**Needed:** a guide where the shore cable leaves an underwater robot's deck. 60 a year.

**Datum:** the cable's axis; z = 0 on top of the bracket that the guide stands on.

- The power cable is 20 mm thick and must not bend tighter than three diameters at its centreline. It comes up from an anchor below and may be pulled level, astern or to the robot's left (+x), with 1,200 N.
- The bracket is 12 mm thick, with an open slot 38.6 mm wide round the axis.
- Two M6 screws come up through anchor and bracket, 36 mm from the axis at ±60° from x. They reach 15 mm above the bracket.
- A 6 mm signal cable rises at x = −25. The power cable must not pinch it.
- A 46 mm hose passes near x = −62.
- The deck's top is at z = 31.5, with a round opening of 128 mm. The cable must not rub its edge.
- The guide can go on before the cable's plugs are moulded.

The bend limit sets the shape. A flare of 50 mm radius carries the middle of a 20 mm cable on 60 mm, which is three diameters. Revolved about the cable, it makes a bell mouth that works for a pull from any side away from the hose. Its throat is 22.5 mm wide at the bottom.

I turn it from acetal rod, which slides well and is kind to the cable's jacket. A spigot of 38 mm drops into the bracket's slot and takes the side pull. The foot is 90 mm across, and the rim widens to 124 mm, which leaves 2 mm in the deck's opening. The top stands 2 mm above the deck, so the cable leaves over plastic and not over a sheet edge.

A round notch is milled for the hose. A 9 mm slot beside the throat lets the signal cable lie below the power cable's reach. Two M6 threads, 16.5 mm deep, take the screws from below.

The part in FreeCAD (millimetres):

```python
"""Fairlead. A bell mouth that stands on the bracket, at z = 0. It turns a level pull down to the anchor on three diameters, and holds the tether above the deck.
It is threaded on before the tether's plugs are moulded"""

from math import cos, dist, radians, sin, sqrt
import FreeCAD as App
import Part
from FreeCAD import Vector

DECK = 520
SKIN = 1.5
TOP_TUBE = (50, 30)
DATA_OFFSET = 25
BRACKET = 12
ANCHOR_SCREW_RADIUS = 36
ANCHOR_SCREW_ANGLE = 60
FAIRLEAD_THROAT, FAIRLEAD_FLARE, FAIRLEAD_RIM, FAIRLEAD_FOOT, FAIRLEAD_SPIGOT, FAIRLEAD_PROUD = 11, 50, 62, 45, 19, 2
HOSE_NOTCH, DATA_SLOT = ((-68, -1), 37), 9
TETHER_BRACKET_Z = DECK - SKIN - TOP_TUBE[1] - BRACKET


def polar(radius, angle, centre=(0, 0)):
    return centre[0] + radius * cos(radians(angle)), centre[1] + radius * sin(radians(angle))


def toward(a, b, length):
    return tuple(p + (q - p) * length / dist(a, b) for p, q in zip(a, b))


def half_section(*corners):
    """Corners (r, z) of a turned piece; a third number chamfers that corner."""
    points = []
    for before, corner, after in zip(corners[-1:] + corners[:-1], corners, corners[1:] + corners[:1]):
        here = corner[:2]
        points += [toward(here, before[:2], corner[2]), toward(here, after[:2], corner[2])] if len(corner) > 2 else [here]
    return points


ANCHOR_SCREWS = [polar(ANCHOR_SCREW_RADIUS, k * ANCHOR_SCREW_ANGLE) for k in (-1, 1)]
FAIRLEAD_TOP, FAIRLEAD_END, FAIRLEAD_TAP = DECK + FAIRLEAD_PROUD - TETHER_BRACKET_Z - BRACKET, 0.5 - BRACKET, 16.5
FAIRLEAD_CREST = FAIRLEAD_THROAT + FAIRLEAD_FLARE
FAIRLEAD_SECTION = half_section(
    (FAIRLEAD_CREST - sqrt(FAIRLEAD_FLARE ** 2 - (FAIRLEAD_END - FAIRLEAD_TOP + FAIRLEAD_FLARE) ** 2), FAIRLEAD_END), (FAIRLEAD_SPIGOT, FAIRLEAD_END, 1), (FAIRLEAD_SPIGOT, 0), (FAIRLEAD_FOOT, 0),
    (FAIRLEAD_RIM, FAIRLEAD_RIM - FAIRLEAD_FOOT), (FAIRLEAD_RIM, FAIRLEAD_TOP - 1), (FAIRLEAD_CREST, FAIRLEAD_TOP))


def fairlead_cuts():
    """A notch for the hose, and beside it a slot in which the thin cable lies below the tether's reach."""
    bottom, height = -1, FAIRLEAD_TOP + 2
    (x, y), radius = HOSE_NOTCH
    notch = Part.makeCylinder(radius, height, Vector(x, y, bottom))

    # The slot's outer end opens into the notch
    half = DATA_SLOT / 2
    outer, inner = -DATA_OFFSET - DATA_SLOT, -DATA_OFFSET
    sides = Part.makePolygon([Vector(inner, half, bottom), Vector(outer, half, bottom),
                              Vector(outer, -half, bottom), Vector(inner, -half, bottom)])
    end = Part.Arc(Vector(inner, -half, bottom), Vector(inner + half, 0, bottom), Vector(inner, half, bottom)).toShape()
    slot = Part.Face(Part.Wire(sides.Edges + [end])).extrude(Vector(0, 0, height))
    return [notch, slot]


points = [Vector(r, 0, z) for r, z in FAIRLEAD_SECTION]
r, z = polar(FAIRLEAD_FLARE, 135, (FAIRLEAD_CREST, FAIRLEAD_TOP - FAIRLEAD_FLARE))
flare = Part.Arc(points[-1], Vector(r, 0, z), points[0]).toShape()
section = Part.Face(Part.Wire(Part.makePolygon(points).Edges + [flare]))
fairlead = section.revolve(Vector(0, 0, 0), Vector(0, 0, 1), 360)

for cut in fairlead_cuts():
    fairlead = fairlead.cut(cut)
for x, y in ANCHOR_SCREWS:
    fairlead = fairlead.cut(Part.makeCylinder(3, FAIRLEAD_TAP, Vector(x, y, 0)))
    fairlead = fairlead.cut(Part.makeCylinder(2.5, FAIRLEAD_TAP + 2, Vector(x, y, 0)))

result = fairlead.removeSplitter()
Part.show(result)
```
